- Coloured strip that closes the gap between a machine's side panel and the dark band above it, on the right front corner.
- Datum: the panel's outer face (inward), its front (backward) and its top edge (up).
- Panel: corner radius 30 mm. Its top edge slopes down at 15° ahead of 185 mm, and is level again over the corner.
- Band: lower edge 72 mm up, on the same slope. Its lip reaches 10 mm inward.
- Seat: spacers 0.8 mm above datum on a rail, with M5 threads 23 mm inward at 280, 790, 1320 and 1850 mm. The panel's top flange slides in below.
- The next strip starts at 1905.5 mm; an end panel's cheek stands 190 mm inward.
- No load. 60 a year.

The strip should read as a groove, so its face lies 12 mm behind the panel, 2 mm clear of the band's lip. Its corner is bent to 18 mm outside, concentric with the panel's 30 mm. Its top runs at least 13 mm up inside the band, so no edge shows.

Laser-cut and folded DC01 of 1.2 mm does this in one piece, powder-coated in its colour. Behind the slope, a 20 mm flange folds inward onto the spacers and takes the four screws.

A straight fold can't follow the slope. So the flange begins at 200 mm, after a 4 mm slit, and ahead of it the sheet simply hangs 5 mm down behind the panel's edge. The front return ends 1 mm short of the cheek, and the rear edge 1 mm short of the next strip.

The model, in CadQuery:

```python
"""Right front reveal, in the machine's coordinates: X runs outward, Y backward and Z up.

The brief's datum lies at x = 1150 (the panel's outer face), y = 0 (its front) and z = 780 (its top edge).
"""

import math
import cadquery as cq

CLEAR = {3: 3.4, 4: 4.5, 5: 5.5, 6: 6.6, 8: 9, 10: 11, 14: 15.5, 16: 18}
SKIN = 1.2
HALF = 1150
CORNER_R = 30
PANEL_TOP = 780
TOP = 930
SEAM_Y, SEAM_GAP = 1905, 3
BAND_X = 1160
OVERHANG = 45
REVEAL, REVEAL_TOP = 12, 865  # the teal strip lies so far behind the panels, and ends inside the band
REVEAL_SPACER = 2
KINK_Y, NOSE_ANGLE = 185, 15  # band, strip and panel slope down toward the front
END_X = 960
CREASE_Z = 420
FLANGE_Y = (200, 4010)  # the folded edges of the side covers
COVER_SCREWS_Y = (280, 790, 1320, 1850, 1960, 2460, 3020, 3580)
LIGHT = 30  # the tube that carries the covers
POST_X = 1102
STRINGER_X = POST_X + LIGHT
COVER_SCREW_X = STRINGER_X - 5


def folded(plane, start, corner, end, t, radius):
    """The section of a sheet that runs along the plane's x to the corner, then up its y; the radius is the inner one."""
    (x, y), outer = corner, radius + t
    return (
        plane.moveTo(start, y)
        .lineTo(x - outer, y)
        .tangentArcPoint((x, y + outer), relative=False)
        .lineTo(x, end)
        .lineTo(x - t, end)
        .lineTo(x - t, y + outer)
        .threePointArc(
            (x - outer + radius * math.sqrt(0.5), y + outer - radius * math.sqrt(0.5)),
            (x - outer, y + t),
        )
        .lineTo(start, y + t)
        .close()
    )


def drop(y):
    """How far the covers' edges have sunk at y."""
    return (KINK_Y - y) * math.tan(math.radians(NOSE_ANGLE))


FRONT_END = SEAM_Y - SEAM_GAP / 2
FRONT_SCREWS_Y = [y for y in COVER_SCREWS_Y if y < SEAM_Y]
FLANGE_X, REVEAL_X, RETURN_X = STRINGER_X - LIGHT / 2 + 1, HALF - REVEAL, END_X + 1
REVEAL_Z = PANEL_TOP - SKIN + REVEAL_SPACER

# the strip's side view: level at the front, sloping up to the kink, and cut back above the flange
front, low, sunk = -OVERHANG - 1, PANEL_TOP - 5, drop(CORNER_R)
side_view = (
    cq.Workplane("YZ", origin=(END_X, 0, 0))
    .polyline([
        (front, low - sunk),
        (CORNER_R, low - sunk),
        (KINK_Y, low),
        (FLANGE_Y[0] - 4, low),
        (FLANGE_Y[0] - 4, REVEAL_Z + 2 * SKIN),
        (SEAM_Y, REVEAL_Z + 2 * SKIN),
        (SEAM_Y, REVEAL_TOP),
        (KINK_Y, REVEAL_TOP),
        (CORNER_R, REVEAL_TOP - sunk),
        (front, REVEAL_TOP - sunk),
    ])
    .close()
    .extrude(BAND_X - END_X)
)

strip = folded(
    cq.Workplane("XY", origin=(0, 0, CREASE_Z)),
    RETURN_X, (REVEAL_X, REVEAL), SEAM_Y - 0.5, SKIN, CORNER_R - REVEAL - SKIN,
).extrude(TOP - CREASE_Z).intersect(side_view)

flange = folded(
    cq.Workplane("XZ", origin=(0, FLANGE_Y[0], 0)),
    FLANGE_X, (REVEAL_X, REVEAL_Z), REVEAL_TOP, SKIN, SKIN,
).extrude(FLANGE_Y[0] - FRONT_END)

screw_holes = (
    cq.Workplane("XY")
    .pushPoints([(COVER_SCREW_X, y) for y in FRONT_SCREWS_Y])
    .circle(CLEAR[5] / 2)
    .extrude(TOP)
)

result = strip.union(flange).cut(screw_holes)
```
